Design the inner half of a double road wheel for a small track: it holds the bearings, runs on the links and carries the outer half. Zero is the rail's outer face.

Two 624 bearings (13 mm outside, 5 wide) sit at 12.5 to 17.5 and 25.5 to 30.5. An 8 mm spacer separates their inner rings, and a nut clamps that stack against the axle's collar. The nut must never load the balls sideways. The outer half is a 49 mm tyred wheel, cemented on; its socket runs from 25.5 to a stop at 32.5, and is 17.2 mm in bore at the stop, widening by 1° a side toward its mouth. Keep cement out of the bearing.

The track's inner edge is at 2.5. Its links have a 4 mm window from 12.7 to 16.7, and guide horns from 19.4 to 31.2 that stand 4.5 mm into the wheel's path. Both halves should share the load, at worst 19 N from the floor; the tyre gives 0.05 mm under 3 N. 24,000 a year.

The running surface has to bridge the links' window, so the disc is 11.5 mm wide, from 7 to 18.5, and bears mainly on the links inboard of it. That leaves 0.9 mm to the horns. Its diameter is 48.9 mm: the soft tyre gives 0.05 mm under load, and then both treads bear.

At 24,000 a year it is moulded in ABS, with 2 mm walls, and 3.1 mm in the hub between the bearing seats. Two cores form the bearing seats from opposite ends and meet at the outer bearing's shoulder. Each seat grips 3 mm of the bearing at 12.92 mm, behind a 13.2 mm mouth that starts it straight.

The two shoulders are 7.7 mm apart and the spacer is 8 long. The nut therefore closes on the spacer, and the outer bearing stays 0.3 mm clear of its shoulder.

The 17 mm hub goes into the outer half with 0.1 mm all round for cement. Its nose stands 2 mm beyond the outer bearing, so squeezed-out cement stays away from the shields.

The model, in OpenSCAD:

```openscad
// Inner wheel. The inner disc and the hub. Each bearing is shut in between a shoulder of the hub and the axle's collar or nut.

$fn = 180;

WALL = 2;  // of the mouldings; the drafts in degrees
ROOT_ROUND = 0.7;
DRAFT = 1;
FIT_DRAFT = 0.6;
LEAD_IN = 0.4;  // chamfer where one piece enters another
WHEEL_D = 49;
DISC_D = WHEEL_D - 0.1;  // inner wheel: the tyre gives 0.05 under its 3 N, and both treads then bear
DISC_Z0 = 7;  // its tread runs on the links inboard of their window, and spans the window
DISC_Z1 = 18.5;
DISC_EDGE = 1;
HUB_D = 17;
HUB_BORE = 11;
HUB_Z0 = 12.5;
HUB_NOSE = 2;  // the nose stands beyond the outer bearing and keeps the cement from it
BEARING_D = 13;
BEARING_W = 5;
SEAT_D = BEARING_D - 0.08;  // press fit for the 624's outer ring, behind a tapered mouth
SEAT_L = 3;
SEAT_MOUTH = BEARING_D + 0.2;
SPACER_L = 8;
SEAT_FLOAT = 0.3;  // the hub's shoulders are so much closer than the spacer is long, so the nut never loads the balls
NUT_Z = HUB_Z0 + 2 * BEARING_W + SPACER_L;
HUB_Z1 = NUT_Z + HUB_NOSE;

// How far a drafted wall moves over that height.
function lean(height, angle = DRAFT) = height * tan(angle);

// Points of an arc that rounds the corner p between its neighbours a and b.
function rounded(a, p, b, radius, steps = 16) =
    let (
        u = (a - p) / norm(a - p),
        v = (b - p) / norm(b - p),
        corner = acos(u * v),
        centre = p + (u + v) / norm(u + v) * radius / sin(corner / 2),
        from = p + u * radius / tan(corner / 2) - centre,
        start = atan2(from.y, from.x),
        sweep = (180 - corner) * sign(cross(p - a, b - p))
    )
    [for (i = [0:steps])
        let (angle = start + sweep * i / steps)
        centre + radius * [cos(angle), sin(angle)]];

// Half section of a round piece, from [radius, z] corners; a third number rounds that corner.
module section(points) {
    n = len(points);
    xy = [for (p = points) [p[0], p[1]]];
    polygon([for (i = [0:n - 1])
        each len(points[i]) == 3
            ? rounded(xy[(i + n - 1) % n], xy[i], xy[(i + 1) % n], points[i][2])
            : [xy[i]]]);
}

r = DISC_D / 2;
hub = HUB_D / 2;
seat = SEAT_D / 2;
mouth = SEAT_MOUTH / 2;
bore = HUB_BORE / 2;
web = DISC_Z1 - WALL;
inner = HUB_Z0 + BEARING_W;
outer = NUT_Z - BEARING_W - SEAT_FLOAT;

rotate_extrude()
    section([
        // disc
        [hub, HUB_Z0],
        [hub + lean(DISC_Z1 - HUB_Z0), web, ROOT_ROUND],
        [r - WALL - lean(web - DISC_Z0), web, ROOT_ROUND],
        [r - WALL, DISC_Z0],
        [r, DISC_Z0],
        [r - lean(DISC_Z1 - DISC_Z0, FIT_DRAFT), DISC_Z1, DISC_EDGE],
        [hub + lean(HUB_Z1 - DISC_Z1), DISC_Z1, ROOT_ROUND],
        // hub
        [hub + lean(LEAD_IN), HUB_Z1 - LEAD_IN],
        [hub - LEAD_IN, HUB_Z1],
        // outer seat
        [mouth + LEAD_IN, HUB_Z1],
        [mouth, HUB_Z1 - LEAD_IN],
        [seat, outer + SEAT_FLOAT + SEAT_L],
        [seat, outer],
        [bore, outer],
        // inner seat
        [bore + lean(SPACER_L), inner],
        [seat, inner],
        [seat, inner - SEAT_L],
        [mouth, HUB_Z0 + LEAD_IN],
        [mouth + LEAD_IN, HUB_Z0],
    ]);
```
